This plate closes the motor room of a small robot joint, holds the motor shaft's rear bearing, and carries the brake and electronics.

- Datum: a ledge in the housing, in a Ø64.8 H6 bore 5 mm long. Heights count from it.
- Below: stator Ø50 up to 1 mm, windings Ø38 to 47 up to 5 mm.
- Ball bearing 24 × 5 mm, front face at 7.4 mm, true to the bore within 0.015 mm. It takes thrust both ways; a clamp disc, Ø37 × 1.52, holds it.
- Deck at 14 mm, for a brake block at 105° (0.64 N m while it slips, after a blow of about 0.8 kN on its pin at radius 20), an encoder head at 211°, a bridge at 325°, standoffs on radius 27.3 at 30°, 150° and 270°, and posts on radius 28.5 at 60°, 180° and 300°.
- Wires pass at 0° outside radius 24, 14 mm wide, and at 248° outside radius 21, 10 mm wide.
- 2,400 a year.

Bearing and housing bore must share one centre within 0.015 mm, so this is a turned piece, with bearing seat and rim cut together. 6061-T6 takes the many small threads and is light.

The rim is Ø64.812 js6, from 0.022 mm tight to 0.017 mm loose in its bore, and goes into the warmed housing. At its loosest it sits 0.008 mm off centre, which leaves 0.007 mm between the centres of seat and rim; one clamping holds that. A skirt bored to Ø51 passes the stator. The web starts 1.2 mm above the windings and is 7.8 mm thick. The posts' deeper threads stand over the skirt.

The bearing seat is 4.8 mm deep for a 5 mm bearing. The ring stands out 0.2 mm, so the clamp disc presses on it and not on the plate. A lip 1.2 mm thick holds the other side.

Two Ø2 spring pins, 9 mm apart and 4 mm deep in the plate, take the brake's blow. It strikes 5.5 mm inside their line, so each bears 0.4 kN along the blow and 0.8 × 5.5 / 9 = 0.49 kN across it, together 0.63 kN. That presses on the hole's wall with 79 MPa, under a third of the plate's yield strength.

Four M3 screws hold the plate. Their heads are sunk 3.2 mm, as brake and encoder stand above two of them, and their uneven spacing lets the plate go on one way only. Two round-cornered notches, 16 and 11 mm wide, pass the wires.

The model, in FreeCAD:

```python
"""Bearing plate 14. The model's heights count from the joint's centre: the housing's ledge lies at z = 13.5, the deck at z = 27.5."""

import math
import FreeCAD as App
import Part
from FreeCAD import Vector

PITCH = {2: 0.4, 2.5: 0.45, 3: 0.5, 4: 0.7, 5: 0.8, 6: 1, 8: 1.25}
CLEARANCE = {2: 2.4, 2.5: 2.9, 3: 3.4, 4: 4.5, 5: 5.5, 6: 6.6, 8: 9, 10: 11}
COUNTERBORE = {2.5: 5, 3: 6, 4: 8, 5: 9.5, 6: 11}
SUNK_BELOW = 0.1  # a countersunk head under its face
WINDING_GAP = 1.2  # under the bearing plate
PLATE_LIP = 1.2  # before the rear bearing
ABUTMENT = 1.5  # lip and retainer cover so much of the bearing's outer ring
RETAINER, RETAINER_ROOM, RETAINER_SCREW = 1.52, 1.6, (2, 5)
NIP = 0.2  # the rear bearing stands so far out of its seat: the retainer still clamps a ring 0.12 narrow in a seat 0.04 deep
REGISTER = (0.2, 5, 0.012)  # of the bearing plate: under the housing's cavity by, long, tight by; it goes into the warm housing
BRIDGE_AT = 325

# Shaft ends, brake, encoders and board
steady_bridge = 16  # width of the bridge of the tube's flanged bearing
bearing = (6802, 15, 24, 5, 17.9)  # number, bore, outside, wide, inner ring's outside
retainer = (37, 30, 3)  # across, screw circle, screws
star_tip = 21
block = (29, 24, 11.5, 3)  # outer end, wide, high, length of the pin's guide
block_screw = (2.5, 16)
dowel = (2, 8, 4.5)  # two spring pins take the brake's blow from block to plate: across, long, from the block's middle
screw = (2.5, 12)  # of read head, bridge and heat sink
ears = 8.5  # under that screw's head
standoff = (2.5, 17, 4, 27.3)  # thread, long, stud, radius
standoffs = (30, 150, 270)
wire_notch = 16  # wide
lead_notch = 11  # wide
plate_screws = (45, 135, 211, 285)  # unevenly spaced, so that the plate goes on one way only
posts = (60, 180, 300)
brake_at = 105
head_at = 211
leads_at = 248
foot = star_tip + 1
foot_middle = (foot + block[0]) / 2
block_holes = [(foot_middle, side * (block[1] / 2 - 3.5)) for side in (1, -1)]
dowel_holes = [(foot_middle, side * dowel[2]) for side in (1, -1)]
head_holes = [(foot_middle, side * 6.5) for side in (1, -1)]
bridge_holes = [(foot_middle, side * (steady_bridge / 2 - 3.5)) for side in (1, -1)]

# Frameless 48 V motor
motor_d = 50
winding = 4  # beyond each end of the stack
gap_d = 35
motor_rim = 1.6

# The joint
port_r = 35
cavity = 65
overlap = 1  # of the bearing plate's skirt over the stator
plate_pcd = 57
plate_screw = (3, 16)
post = (3, 25, 6, 28.5)  # thread, long, stud, radius
stator_end = 14.5
plate_seat = stator_end - overlap
register = cavity - REGISTER[0]
plate_under = stator_end + winding + WINDING_GAP
rear_bearing = plate_under + PLATE_LIP  # is clamped, and takes the wave generator's thrust both ways
retainer_seat = rear_bearing + bearing[3]
plate_top = retainer_seat + RETAINER_ROOM
plate_sunk = plate_screw[0] + 0.2  # the small plates' screws lie under the brake and the read head
winding_r = (motor_d / 2 - motor_rim + gap_d / 2 + 1.3) / 2


def slope(degrees):
    return math.tan(math.radians(degrees))


def polar(r, angles):
    return [(r * math.cos(math.radians(a)), r * math.sin(math.radians(a))) for a in angles]


def evenly(count, start=0.0):
    return [start + 360 * k / count for k in range(count)]


def section(*corners):
    """Half section of a round piece, from corners (r, z) or (r, z, chamfer)."""
    places = [Vector(corner[0], 0, corner[1]) for corner in corners]
    points = []
    for k, corner in enumerate(corners):
        here = places[k]
        if len(corner) == 3:
            for n in (k - 1, (k + 1) % len(corners)):
                points.append(here + (places[n] - here).normalize() * corner[2])
        else:
            points.append(here)
    return Part.Face(Part.makePolygon(points + points[:1]))


def revolved(face):
    return face.revolve(Vector(0, 0, 0), Vector(0, 0, 1), 360)


def thread_depth(m, engaged):
    return round(engaged + 1.5 * PITCH[m] + 0.1, 1)


def drill_depth(m, engaged):
    return round(thread_depth(m, engaged) + 1.5 * PITCH[m] + 0.1, 1)


def tap_hole(m, engaged):
    core, thread, drill = (m - PITCH[m]) / 2, thread_depth(m, engaged), drill_depth(m, engaged)
    return revolved(section((0, 0), (m / 2, 0), (m / 2, -thread), (core, -thread), (core, -drill), (0, -drill - core * slope(20))))


def tapped(shape, spots, z, m, engaged):
    hole = tap_hole(m, engaged)
    for x, y in spots:
        shape = shape.cut(hole.translated(Vector(x, y, z)))
    return shape


def drilled(shape, spots, z, d, depth):
    for x, y in spots:
        shape = shape.cut(Part.makeCylinder(d / 2, depth, Vector(x, y, z - depth)))
    return shape


NOTCH_CORNER = 3.5


def bearing_plate_section():
    r, skirt, seat, recess = (register + REGISTER[2]) / 2, motor_d / 2 + 0.5, bearing[2] / 2, retainer[0] / 2 + 0.5
    lip, floor = seat - ABUTMENT, retainer_seat - NIP
    return section((skirt, plate_seat), (r, plate_seat, 0.6), (r, plate_top, 0.3), (recess, plate_top), (recess, floor), (seat, floor, 0.3),
                   (seat, rear_bearing), (lip, rear_bearing), (lip, plate_under), (skirt, plate_under))


def plate_notches():
    """For the bus wires and the motor's leads: angle, radius of the floor, width."""
    return [(0, motor_d / 2 - 2, wire_notch), (leads_at, max(round(winding_r - 3.5), retainer[0] / 2 + 1.5), lead_notch)]


def turned_by(angle, spots):
    c, s = math.cos(math.radians(angle)), math.sin(math.radians(angle))
    return [(x * c - y * s, x * s + y * c) for x, y in spots]


def plate_threads():
    """Thread, engaged length and places of what stands on the bearing plate."""
    feet = turned_by(head_at, head_holes) + turned_by(BRIDGE_AT, bridge_holes)
    return [(block_screw[0], block_screw[1] - block[2], turned_by(brake_at, block_holes)), (screw[0], screw[1] - ears, feet),
            (standoff[0], standoff[2], polar(standoff[3], standoffs)), (post[0], post[2], polar(post[3], posts))]


RETAINER_ENGAGED = RETAINER_SCREW[1] + SUNK_BELOW - RETAINER - NIP


def make_bearing_plate():
    screws, m = polar(plate_pcd / 2, plate_screws), plate_screw[0]
    plate = revolved(bearing_plate_section())
    for angle, floor, wide in plate_notches():
        notch = Part.makeBox(port_r, wide, plate_top, Vector(floor, -wide / 2, 0))
        upright = [e for e in notch.Edges if e.BoundBox.ZLength > plate_top / 2]
        notch = notch.makeFillet(NOTCH_CORNER, upright)
        plate = plate.cut(notch.rotated(Vector(0, 0, 0), Vector(0, 0, 1), angle))
    plate = drilled(plate, screws, plate_top, CLEARANCE[m], plate_top - plate_seat)
    plate = drilled(plate, screws, plate_top, COUNTERBORE[m], plate_sunk)
    for thread, engaged, spots in plate_threads():
        plate = tapped(plate, spots, plate_top, thread, engaged)
    retainer_screws = polar(retainer[1] / 2, evenly(retainer[2], 30))
    plate = tapped(plate, retainer_screws, retainer_seat - NIP, RETAINER_SCREW[0], RETAINER_ENGAGED)
    # The holes for the solenoid block's spring pins
    plate = drilled(plate, turned_by(brake_at, dowel_holes), plate_top, dowel[0], dowel[1] / 2 + 0.5)
    return plate.removeSplitter()


result = make_bearing_plate()
Part.show(result)
```
